Inside a small thermocouple socket, this piece takes the signal from the plus pin to a screw terminal. It is in the positive leg of a type K circuit, so it may add no voltage of its own when warm at one end.

Measure x from the socket's mouth and z from the slot's floor. The slot is 2.85 mm wide at the mouth and not under 2.6 at the rear. At x = 12.8 it opens into a pocket 5.3 wide that ends at 19.15. The pin, 2.4 wide, slides in at z = 0.6 as far as x = 10; its tip is blunt, 0.3 thick. An M2 screw with a 5 mm washer clamps the cable's wire at x = 16.5. A spring's tail, 5 wide and forked round the washer with a 5.4 cut-out, is attached on top between x = 12.95 and 14.5, and presses the pin down with about 5 N.

Some sockets work in vacuum and are baked at 400 °C. Quantity: 4,800 a year.

The alloy follows from the signal: type KP strip, as in the rest of the leg. It needn't be springy, because a separate spring makes the force, and so soft thermocouple stock will do. The piece is stamped flat and its nose ground.

A thickness of 0.6 fills the space between floor and pin. The strip is 2.4 wide, as wide as the pin, and runs from x = 0.1, just inside the mouth. Its nose is bevelled at 25° down to 0.1, so a pin that comes in low rides up instead of butting against the end.

From x = 12.95 to 19.0 it widens to a 5 mm tab with 0.5 corners. The tab gives the spring's tail its full width and carries the whole washer round a 2.2 hole for the M2 screw. In the pocket it has 0.15 a side. Its shoulders stop the contact from sliding out toward the mouth.

The part in FreeCAD (millimetres):

```python
"""Plus contact. A flat strip on z = 0, with a bevelled nose at the mouth and a wide tab for the spring's tail and the terminal."""

from math import radians, tan

import FreeCAD as App
import Part
from FreeCAD import Vector

PLUS_W = 2.4
SEAM_X = 12.8
TERMINAL_X = 16.5
CONTACT_T, NOSE_X, NOSE_T, NOSE_BEVEL = 0.6, 0.1, 0.1, 25
TAB_W, TAB_R, TAB_HOLE, TAB_PLAY = 5, 0.5, 2.2, 0.3
TAB_X = SEAM_X + TAB_PLAY / 2
TAB_END = TERMINAL_X + TAB_W / 2
width = PLUS_W

heel = NOSE_X + (CONTACT_T - NOSE_T) / tan(radians(NOSE_BEVEL))

tab = Part.makeBox(TAB_END - TAB_X, TAB_W, CONTACT_T, Vector(TAB_X, -TAB_W / 2, 0))
tab = tab.makeFillet(TAB_R, [e for e in tab.Edges if e.BoundBox.ZLength > CONTACT_T / 2])
strip = Part.makeBox(TAB_END - NOSE_X, width, CONTACT_T, Vector(NOSE_X, -width / 2, 0))
contact = tab.fuse(strip).removeSplitter()

hole = Part.makeCylinder(TAB_HOLE / 2, CONTACT_T + 2, Vector(TERMINAL_X, 0, -1))
contact = contact.cut(hole)

bevel = Part.Face(Part.makePolygon([
    Vector(NOSE_X, -width, NOSE_T),
    Vector(heel, -width, CONTACT_T),
    Vector(NOSE_X, -width, CONTACT_T),
    Vector(NOSE_X, -width, NOSE_T),
])).extrude(Vector(0, 2 * width, 0))
contact = contact.cut(bevel)

result = contact
Part.show(result)
```
